Each rotor of a toy quadcopter needs a housing that ties motor, shaft and arm together. Datum: floor under the rotor axis, x outward, z up, mm.

- Rotor shaft: two 3 × 6 × 2.5 ball bearings, outer faces at z 29.5 and 55.
- Motor: axis at x −14.4, shaft down, front face at z 31, 6 mm nose below it. The can is 15.5 across, 12 over its flats (facing ±y), 26.9 long, and runs warm.
- Arm: 5 mm square tube from −x, axis z 37, ending at x −28.2. A 1.9 hole in its lower wall at x −34.2 takes a 1.7 mm screw. Two 1.4 mm leads drop into its end from above.
- Foot: joins at z 29.5, with 1.7 mm screws at (−12.8, ±12), round which its face has recesses 3.1 across and 0.6 deep for locating spigots. Gears turn just below that face.

Loads: 2 N lift, 0.03 N m, and 8.75 N up from the foot, as far out as x 28. Make 200,000 a year.

Gear centres matter most here, so one moulding holds both the motor and the bearings. I choose PA6 for its toughness and because it stands the motor's warmth. It grows a little with damp, which moves the gears apart and adds to their backlash, so the teeth must mesh deep enough to allow for it.

The bearings press into the ends of an 8.7 mm tube, 0.09 tight, against shoulders, 23 mm apart. The motor sits in a cup whose wall tapers from 1.1 at the base to 0.7 at the lip. Narrow ribs grip the can, because a full-face press fit would depend on every tolerance, and slots between them let air reach the can. A web ties cup to tube. The deck below is spoked to save mass.

The foot's load makes 8.75 × 70 = 610 N mm at the arm socket's mouth. Over a depth of 13.3 mm that is a pair of 46 N forces, which the closed square socket takes. Small crush ribs remove the arm's play, and a boss below takes the lock screw. A slide forms the socket.

The part in build123d (millimetres):

```python
"""Pod."""

from math import asin, cos, degrees, radians, sin, tan
from build123d import *

DRAFT = 0.6  # on moulded walls, bosses and bores
LEAD_IN = 0.3
ROOT_R = 0.4  # in the inside corners of mouldings
SMALL_PILOT = 1.35
SMALL_BOSS_D = 3.6
ARM = 5
ARM_WALL = 0.5
ARM_CORNER_R = 0.5
ARM_Z = 37
ARM_END, ARM_HOLE_AT, ARM_FIT = 28.2, 6, 0.05  # from the rotor shaft to the arm's end; lock hole from each end; play a side
ARM_PRESS, CRUSH_RIB = 0.05, 0.6  # a side, on the ribs in the pod's socket; width of such ribs
ARM_LOW, ARM_HIGH = ARM_Z - ARM / 2, ARM_Z + ARM / 2
MODULE = 0.4
PINION_TEETH = 9
GEAR_TEETH = 63
CENTRES = MODULE * (PINION_TEETH + GEAR_TEETH) / 2
MOTOR_D = 15.5
MOTOR_FLATS = 12
MOTOR_NOSE = (6, 1.4)
BEARING_D = 6
BEARING_W = 2.5
BEARING_PRESS = 0.09
DECK_Z, DECK_TOP, GUARD_R, GUARD_TIP_R, GUARD_WALL = 29.5, 31, 15.8, 6, 1.5
SPOKE_W, GUSSET_W, GUSSET_H = 1.8, 1.2, 2.8
TUBE_D, TUBE_TOP, TUBE_BORE, TUBE_RIB, TUBE_RIB_TOP = 8.7, 55, 5.1, 0.9, 52
CUP_WALL, CUP_TOP, CUP_LOW, CUP_STEP_X, CUP_PRESS = 1.15, 50, 43, -16, 0.15
CUP_RIB_AT, CUP_VENT, CUP_VENT_Z = 3.8, 5, 36  # ribs that grip the can's flats, and a cooling slot between them
SOCKET_MOUTH, SOCKET_WALL = 41.5, 1.15
POD_SCREW_X = -ARM_END - ARM_HOLE_AT
EARS, EAR_D, EAR_TOP, EAR_PILOT = [(-12.8, side * 12) for side in (-1, 1)], 5.4, 34.5, (3, 0.5)


def lean(height, angle=DRAFT):
    """How far a wall at that angle leans over that height."""
    return abs(height) * tan(radians(angle))


def polar(r, angle, centre=(0, 0)):
    return centre[0] + r * cos(radians(angle)), centre[1] + r * sin(radians(angle))


def post(d, z0, z1, draft=DRAFT):
    """A boss or a cored hole, d across at z0, that narrows toward z1."""
    plane = Plane((0, 0, z0), z_dir=(0, 0, z1 - z0))
    if not draft:
        return Solid.make_cylinder(d / 2, abs(z1 - z0), plane)
    return Solid.make_cone(d / 2, d / 2 - lean(z1 - z0, draft), abs(z1 - z0), plane)


def mouth(d, z, way):
    """The lead-in of a bore of diameter d that runs from z up (1) or down (-1)."""
    return post(d + 2 * LEAD_IN, z, z + way * 2 * LEAD_IN, 45)


def block(x0, x1, y0, y1, z0, z1, draft=DRAFT):
    """A rib or a pocket of those sizes at z0, that narrows toward z1."""
    plane = Plane(((x0 + x1) / 2, (y0 + y1) / 2, z0), x_dir=(1, 0, 0), z_dir=(0, 0, z1 - z0))
    face, way = Face.make_rect(abs(x1 - x0), abs(y1 - y0), plane), Vector(0, 0, z1 - z0)
    return Solid.extrude_taper(face, way, draft) if draft else Solid.extrude(face, way)


def rooted(feature, z):
    """A boss or rib that stands on a wall at that height, with a round all about its root."""
    box = feature.bounding_box()
    wall = block(box.min.X - 1, box.max.X + 1, box.min.Y - 1, box.max.Y + 1, z, z + (1 if box.center().Z < z else -1), 0)
    with BuildPart() as root:
        add([wall, feature])
        fillet([e for e in root.edges().filter_by_position(Axis.Z, z - 0.01, z + 0.01) if e.distance_to(feature) < 0.01], ROOT_R)
        add(wall, mode=Mode.SUBTRACT)
    return root.part


def outline_plane(z):
    return Plane.XY.offset(z)


def teardrop(inset, z):
    """The outline round gear and pinion."""
    big, small = GUARD_R - inset, GUARD_TIP_R - inset
    angle = 90 + degrees(asin((big - small) / CENTRES))
    with BuildSketch(outline_plane(z)) as drop:
        with BuildLine():
            CenterArc((0, 0), big, -angle, 2 * angle)
            CenterArc((-CENTRES, 0), small, angle, 360 - 2 * angle)
            for a in (angle, -angle):
                Line(polar(big, a), polar(small, a, (-CENTRES, 0)))
        make_face()
    return drop.sketch


def can_outline(more, plane):
    """The section of the motor's flat-sided can, so much larger all round."""
    with BuildSketch(plane) as can:
        Circle(MOTOR_D / 2 + more)
        Rectangle(2 * MOTOR_D, MOTOR_FLATS + 2 * more, mode=Mode.INTERSECT)
    return can.sketch


def arm_bore():
    """The drafted square bore of the pod's socket, with straight ribs that grip the arm, and its lead-in."""
    size, depth = ARM + 2 * ARM_FIT - 0.06, SOCKET_MOUTH - ARM_END
    with BuildPart() as bore:
        with BuildSketch(Plane.YZ.offset(-SOCKET_MOUTH)):
            with Locations((0, ARM_Z)):
                RectangleRounded(size + 2 * lean(depth), size + 2 * lean(depth), ARM_CORNER_R)
        extrude(amount=depth + 0.1, taper=DRAFT)
        with BuildSketch(Plane.YZ.offset(-SOCKET_MOUTH)):
            with Locations((0, ARM_Z)):
                with GridLocations(ARM / 2, ARM + 1 - 2 * ARM_PRESS, 2, 2):
                    Rectangle(CRUSH_RIB, 1)
                with GridLocations(ARM + 1 - 2 * ARM_PRESS, 0, 2, 1):
                    Rectangle(1, CRUSH_RIB)
        extrude(amount=depth + 0.1, mode=Mode.SUBTRACT)
        with BuildSketch(Plane.YZ.offset(-SOCKET_MOUTH)):
            with Locations((0, ARM_Z)):
                Rectangle(size + 2 * lean(depth) + 2 * LEAD_IN, size + 2 * lean(depth) + 2 * LEAD_IN)
        extrude(amount=1.2, taper=25)
    return bore.part


half, seat = ARM / 2 + ARM_FIT, BEARING_D - BEARING_PRESS
outer, socket_low, socket_top = half + SOCKET_WALL, ARM_LOW - ARM_FIT - SOCKET_WALL, ARM_HIGH + ARM_FIT + SOCKET_WALL
cup_x = -CENTRES - MOTOR_D / 2
with BuildPart() as pod:
    # Deck with guard ring, spokes and ears
    extrude(teardrop(0, DECK_Z), amount=DECK_TOP - DECK_Z)
    with BuildSketch(outline_plane(DECK_Z)):
        Circle(GUARD_R - GUARD_WALL)
        with Locations((-CENTRES + MOTOR_D / 2 + CUP_WALL + 0.3, 0)):
            Rectangle(2 * GUARD_R, 2 * GUARD_R, align=(Align.MAX, Align.CENTER), mode=Mode.SUBTRACT)
        with PolarLocations(GUARD_R / 2, 4):
            Rectangle(GUARD_R, SPOKE_W, mode=Mode.SUBTRACT)
        with Locations((-TUBE_D / 2, 0)):
            Rectangle(TUBE_D, TUBE_D - 2, mode=Mode.SUBTRACT)
    extrude(amount=DECK_TOP - DECK_Z, mode=Mode.SUBTRACT)
    for turn in (-90, 0, 90):
        with BuildSketch(Plane.XZ.rotated((0, 0, turn))):
            Polygon((0, DECK_TOP), (GUARD_R - GUARD_WALL, DECK_TOP), (TUBE_D / 2, DECK_TOP + GUSSET_H), (0, DECK_TOP + GUSSET_H), align=None)
        extrude(amount=GUSSET_W / 2, both=True)
        with Locations(Rot(0, 0, turn)):
            add(block(TUBE_BORE / 2, TUBE_D / 2 + TUBE_RIB, 0.02 - GUSSET_W / 2, GUSSET_W / 2 - 0.02, DECK_TOP, TUBE_RIB_TOP))
    with Locations(*EARS):
        add(post(EAR_D, DECK_Z, DECK_TOP, 0))
        add(rooted(post(SMALL_BOSS_D, DECK_TOP, EAR_TOP), DECK_TOP))
        add(post(EAR_PILOT[0], DECK_Z, DECK_Z - EAR_PILOT[1], 0))
        add(post(SMALL_PILOT + 0.05, DECK_Z - EAR_PILOT[1], EAR_TOP), mode=Mode.SUBTRACT)
    # Bearing tube, and the motor's cup tied to it
    add(post(TUBE_D, DECK_Z, TUBE_TOP))
    add(block(-CENTRES, 0, -0.8, 0.8, DECK_TOP, CUP_TOP - 1))
    extrude(can_outline(CUP_WALL, Plane((-CENTRES, 0, DECK_Z))), amount=CUP_TOP - DECK_Z, taper=DRAFT)
    add(block(-2 * CENTRES, CUP_STEP_X, -MOTOR_D, MOTOR_D, CUP_TOP, CUP_LOW, 5), mode=Mode.SUBTRACT)
    # Socket for the arm, with a boss for its lock screw and a well for the leads
    add(block(-SOCKET_MOUTH, cup_x + 1, -outer - 0.1, outer + 0.1, DECK_Z, socket_top))
    add(block(-SOCKET_MOUTH - 1, POD_SCREW_X - SMALL_BOSS_D / 2, -2 * outer, 2 * outer, DECK_Z, socket_low), mode=Mode.SUBTRACT)
    add(block(POD_SCREW_X + SMALL_BOSS_D / 2, -ARM_END + 1, -half, half, DECK_Z, socket_low), mode=Mode.SUBTRACT)
    add(block(-ARM_END, cup_x - CUP_WALL - 0.1, -half - 0.1, half + 0.1, socket_top, ARM_LOW + ARM_WALL), mode=Mode.SUBTRACT)
    add(block(-ARM_END + 0.9, cup_x - CUP_WALL - 0.1, -half, half, DECK_Z, ARM_LOW + ARM_WALL), mode=Mode.SUBTRACT)
    add(arm_bore(), mode=Mode.SUBTRACT)
    with Locations((POD_SCREW_X, 0)):
        add(post(SMALL_PILOT + 0.05, DECK_Z, ARM_LOW), mode=Mode.SUBTRACT)
    # Seats for motor and bearings
    room = Plane((-CENTRES, 0, CUP_TOP), x_dir=(1, 0, 0), z_dir=(0, 0, -1))
    with BuildPart(mode=Mode.SUBTRACT):
        extrude(can_outline(lean(CUP_TOP - DECK_TOP), room), amount=CUP_TOP - DECK_TOP, taper=DRAFT)
        with Locations((-CENTRES, 0)):
            for across, places in ((MOTOR_FLATS, [(x, side) for x in (-CUP_RIB_AT, CUP_RIB_AT) for side in (90, 270)]), (MOTOR_D, [(0, 0), (0, 180)])):
                with Locations(*[Location((x, 0, 0), (0, 0, turn)) for x, turn in places]):
                    add(block(across / 2 - CUP_PRESS, across / 2 + 1, -0.7 * CRUSH_RIB, 0.7 * CRUSH_RIB, DECK_TOP, CUP_TOP), mode=Mode.SUBTRACT)
    with Locations((-CENTRES, 0)):
        add(block(-CUP_VENT / 2 - 0.2, CUP_VENT / 2 + 0.2, -MOTOR_D, MOTOR_D, CUP_TOP, CUP_VENT_Z, 1), mode=Mode.SUBTRACT)
        add(post(MOTOR_NOSE[0] + 0.1, DECK_Z, DECK_TOP, 0), mode=Mode.SUBTRACT)
        add(mouth(MOTOR_NOSE[0] + 0.1, DECK_TOP, -1), mode=Mode.SUBTRACT)
    add(post(TUBE_BORE, TUBE_TOP - BEARING_W, DECK_Z), mode=Mode.SUBTRACT)
    for z, way in ((DECK_Z, 1), (TUBE_TOP, -1)):
        add(post(seat, z, z + way * BEARING_W, 0), mode=Mode.SUBTRACT)
        add(mouth(seat, z, way), mode=Mode.SUBTRACT)

result = pod.part
```
